Along one side of a robot's moving rod, 1,220 mm between its pins, run four lines of 7 to 12 mm that need cover from knocks and carton dust. Two clamps grip them, centred 250 and 970 mm from the lower pin; each clamp is 56 mm wide and 27 mm high and hangs inside the cover by four M5 screws on a 36 mm square. At the same two places a bracket 96 mm long, with an inside 61 mm wide and 30 mm high, holds the cover against the rod's flat pads, and beyond the clamps the lines must be free to bend away into loops; 500 are needed a year.

A U-shaped channel, open toward the rod, covers the lines on three sides and leaves the rod to close most of the fourth. I cut it from 1.5 mm DC01 sheet and fold it twice.

Outside it is 60 mm wide and 30 mm high, to fit under the brackets. Inside that leaves 57 by 28.5 mm, just enough for the clamps once their long back edges are chamfered. The bends have an inside radius of 1.5 mm and leave only 54 mm of flat, so a square-edged clamp rides on them and stands 0.4 mm off the back. I therefore ask the clamps' designer for a 1.5 mm chamfer on the two back edges that run along the channel. Each clamp then bears on a face 53 mm wide, which lies flat between the bends. The channel is 820 mm long and so runs 50 mm past the middle of each clamp. That supports the whole bracket and stops before the lines start to bend.

Eight 5.5 mm holes take the clamps' screws through the back. The brackets are spot-welded on, so the channel needs no feet. The lines may touch the open ends, so the cut edges are brushed to 0.3 mm before welding and painting. The small screw holes stay square.

The model, in OpenSCAD:

```openscad
// Rod duct. X = 0 lies midway between the clamps, 610 mm from the lower pin; Z = 0 is the outside of the back, and the channel opens toward +Z, where the rod lies.

$fn = 96;

SHEET_BREAK = 0.3;
CLEAR = 5.5;  // M5
CLAMP_X = [250, 970];
DUCT_T = 1.5;
ROD_DUCT_W = 60;
ROD_DUCT_H = 30;
COMB_SCREWS = 36;  // square pattern
ROD_DUCT_L = CLAMP_X[1] - CLAMP_X[0] + 100;

BEND_IN = DUCT_T;
BEND_OUT = 2 * DUCT_T;
BEND_Y = ROD_DUCT_W / 2 - BEND_OUT;
eps = 0.01;

// The outside of the channel as a solid bar, with its edges broken.
module outside() {
    b = SHEET_BREAK;
    wall_h = ROD_DUCT_H - BEND_OUT;
    hull() {
        for (y = [-BEND_Y, BEND_Y])
            translate([0, y, BEND_OUT]) rotate([0, 90, 0]) {
                cylinder(r = BEND_OUT, h = ROD_DUCT_L - 2 * b, center = true);
                cylinder(r = BEND_OUT - b, h = ROD_DUCT_L, center = true);
            }
        translate([-ROD_DUCT_L / 2 + b, -ROD_DUCT_W / 2, BEND_OUT])
            cube([ROD_DUCT_L - 2 * b, ROD_DUCT_W, wall_h - b]);
        translate([-ROD_DUCT_L / 2, -ROD_DUCT_W / 2 + b, BEND_OUT])
            cube([ROD_DUCT_L, ROD_DUCT_W - 2 * b, wall_h]);
    }
}

// A length of the channel's inside, from x0 to x1, open at the top; r1 and r2 are its bend radii at the two ends.
module trough(x0, x1, r1, r2) {
    hull()
        for (y = [-BEND_Y, BEND_Y], z = [BEND_OUT, ROD_DUCT_H + BEND_OUT])
            translate([x0, y, z]) rotate([0, 90, 0])
                cylinder(r1 = r1, r2 = r2, h = x1 - x0);
}

// The inside of the channel, flared where it breaks the edges at the ends and along the top.
module inside() {
    b = SHEET_BREAK;
    end = ROD_DUCT_L / 2;
    half_w = ROD_DUCT_W / 2 - DUCT_T;

    trough(-end - 1, end + 1, BEND_IN, BEND_IN);
    for (side = [0, 1])
        mirror([side, 0, 0])
            trough(end - 2 * b, end + eps, BEND_IN - b, BEND_IN + b + eps);

    low = half_w - b;
    high = half_w + b + eps;
    rotate([90, 0, 90])
        linear_extrude(height = ROD_DUCT_L + 2, center = true)
            polygon([
                [-low, ROD_DUCT_H - 2 * b],
                [low, ROD_DUCT_H - 2 * b],
                [high, ROD_DUCT_H + eps],
                [-high, ROD_DUCT_H + eps]
            ]);
}

module comb_holes() {
    for (clamp = CLAMP_X, x = [-1, 1], y = [-1, 1])
        translate([
            clamp - (CLAMP_X[0] + CLAMP_X[1]) / 2 + x * COMB_SCREWS / 2,
            y * COMB_SCREWS / 2,
            -1
        ])
            cylinder(d = CLEAR, h = DUCT_T + 2);
}

difference() {
    outside();
    inside();
    comb_holes();
}
```
